At the open end of a relay magnet, flux has to cross from a steel can, 28 mm inside, to a sliding plunger neck 9.2 mm in diameter, without the two iron parts ever touching. The piece rests on a plastic coil former, whose low cone, 11 mm across at the datum face and 10.2 mm across 0.4 mm above it, is there to centre it; a wave spring, 27.6 × 23 mm, presses on the other face with 40 N, and 3.4 mm is available for the piece and the spring together. Each year 200,000 are wanted.

A flat ring of soft steel is enough, so it is stamped from 2 mm DC01, tumbled and zinc plated.

The outside is 27.6 mm, which drops into the can with 0.2 mm all round and carries the whole wave spring. The hole is 9.9 mm. It stands 0.35 mm off the neck, so the plunger does not rub on iron, and this lasting gap helps it release.

Centring matters, because an off-centre hole would pull the plunger sideways. The lower edge of the hole is therefore countersunk at 45°, 0.6 mm deep and 11.1 mm across at the face. It drops over the former's cone with 0.05 mm all round.

The thickness follows from the flux. Just outside the countersink the section is π × 11.1 × 2 = 70 mm², slightly more than the neck's 66 mm². At the hole's edge the countersink leaves only π × 9.9 × 1.4 = 44 mm², which is the price of the centring.

CAD program (CadQuery, mm):

```python
"""Flux washer."""

import cadquery as cq

FLUX_D, FLUX_HOLE, FLUX_T, FLUX_SINK = 27.6, 9.9, 2, 0.6  # its countersink centres it on the bobbin


def make_ring(outer, bore, height):
    """A plain flat ring. Its underside lies on z = 0."""
    return cq.Workplane("XY").circle(outer / 2).circle(bore / 2).extrude(height)


washer = (
    make_ring(FLUX_D, FLUX_HOLE, FLUX_T)
    .faces("<Z")
    .edges("%CIRCLE")
    .edges(cq.selectors.RadiusNthSelector(0))
    .chamfer(FLUX_SINK)
)

result = washer
```
